Design the removable load floor of a hospital cart. It lies on a frame 450 mm wide and 440 mm long outside, whose rim is 20 mm wide and carries a soft seal. Measured from the frame's centre, M4 threads wait 12 mm each side, 189 mm ahead and behind. Fixed plates stand 225.2 mm to the left and right, and a 5 mm cable rises 221.7 mm to the right, 108 mm behind. On the frame's rear face, two 4 mm thick corner plates reach 3 mm above the rim, with 304 mm between them; fingers must get under the rear edge there. Midway between the plates, the frame's rear face has a notch for them, open at the top, 80 mm wide, 15.5 mm high and 3.5 mm deep. The load is 105 kg, evenly spread. Wiring runs close below, so sag must stay under 1.5 mm. It is wiped with disinfectant. Volume: 12 a year.

A flat plate carried on all four edges needs no ribs, so the choice is its thickness. At 3 mm, steel over the 410 x 400 mm opening sags about 1.3 mm under 105 kg; 2 mm would sag well past the limit and press on the wiring. The 3 mm also brings the top level with the corner plates.

The plate measures 449 x 439 mm, which leaves 0.7 mm to the plates at each side. At the rear, a lip 302 mm wide runs out between the corner plates, flush with their outer faces. It overhangs the frame by 4 mm; with the 3.5 mm notch below, the fingertips get 7.5 mm of edge to lift.

Four 4.5 mm holes take the screws. A notch 7 mm deep and 11.4 mm wide in the right edge passes the cable, so the deck can be lifted without threading it out. The whole outline is one laser cut, then powder-coated.

The part in CadQuery (millimetres):

```python
"""Deck."""

import cadquery as cq

BASE_W = 450
BASE_L = 440
RAIL_T = 20
INNER_L = BASE_L - 2 * RAIL_T
PLATE = 3
EDGE_R = 2
CLEAR = {3: 3.4, 4: 4.5, 5: 5.5, 6: 6.6, 8: 9}
DECK_W = BASE_W - 1
DECK_L = BASE_L - 1
DECK_SCREW_X, DECK_SCREW_IN = 12, 11
DECK_SCREWS = [(sx * DECK_SCREW_X, sy * (INNER_L / 2 - DECK_SCREW_IN)) for sy in (-1, 1) for sx in (-1, 1)]
CORNER_W = 73
CORNER_T = 4
LIP_W = BASE_W - 2 * CORNER_W - 2
RACK_W = BASE_W + 0.4
MAST_Y = 108
NOTCH_W = 10
COVER_H = 7
COVER_PLAY = 0.7


def rounded_plate(width, length, radius):
    return (
        cq.Workplane("XY")
        .box(width, length, PLATE, centered=(True, True, False))
        .edges("|Z")
        .fillet(radius)
    )


def cable_notch(width):
    notch = rounded_plate(2 * (COVER_H + COVER_PLAY), width + 2 * COVER_PLAY, 1)
    return notch.translate((RACK_W / 2, MAST_Y, 0))


# flush with the corner plates
lip = rounded_plate(LIP_W, 2 * CORNER_T, EDGE_R).translate((0, BASE_L / 2, 0))

deck = (
    rounded_plate(DECK_W, DECK_L, EDGE_R)
    .union(lip)
    .faces(">Z")
    .workplane(origin=(0, 0, PLATE))
    .pushPoints(DECK_SCREWS)
    .hole(CLEAR[4])
    .cut(cable_notch(NOTCH_W))
)

result = deck
```
